On a short circuit, a magnet round a breaker's conductor pulls in a small plate, which strikes the trip bar. Design the plate. Z is from the breaker's back, X from the pole's middle.

- Magnet: a steel U, 19 mm over its legs. The legs are 2 mm thick and stand from Z 9 to 18, 18 mm² of iron each.
- Hinge: a spring-steel leaf, 12 mm wide, which bends at Z 7.5. It has two 1.8 mm holes on the middle line, at Z 12 and 16.
- Trip bar: its paddle hangs 1.8 mm in front of the plate and reaches down to Z 19.5. The plate should run free for about 7° before it strikes.
- Full swing 13°.
- It must not choke the magnet's flux.
- 120,000 a year, in dry air.

Flux sets the section. The plate is soft steel, DC01, 2 mm thick and 12.5 mm high. Less the two rivet holes, it leaves (12.5 - 3.6) x 2 = 17.8 mm², practically the 18 mm² of the magnet's legs. It is 19 mm wide, so it covers both legs to their outer faces.

Its lower edge is at Z 9, level with the legs. The upper edge is at Z 21.5, 14 mm above the hinge and 2 mm past the paddle's end. It strikes after 1.8 / 14, or 7.4°, by which time the plate is moving.

The blank is flat with 1 mm corner radii, cut at one stroke. The two 1.8 mm holes match the leaf and are pierced in the same tool, a station ahead of the blanking: they are 0.9 of the sheet's thickness, which guided punches manage in soft steel, and drilling would mean 240,000 holes a year. Tumbling takes off the burr, which would hold the plate off the magnet's faces, and zinc keeps off rust.

CAD program (CadQuery, mm):

```python
"""Armature."""

import cadquery as cq

MAGNET_T = 2
MAGNET_W = 19
RIVET_HOLE = 1.8
RIVETS = [(0, 12), (0, 16)]
ARMATURE_Z = (9, 21.5)

armature = (
    cq.Workplane("XZ")
    .center(0, sum(ARMATURE_Z) / 2)
    .rect(MAGNET_W, ARMATURE_Z[1] - ARMATURE_Z[0])
    .extrude(-MAGNET_T)
    .edges("|Y")
    .fillet(1)
)
rivet_holes = cq.Workplane("XZ").pushPoints(RIVETS).circle(RIVET_HOLE / 2).extrude(-MAGNET_T)

result = armature.cut(rivet_holes)
```
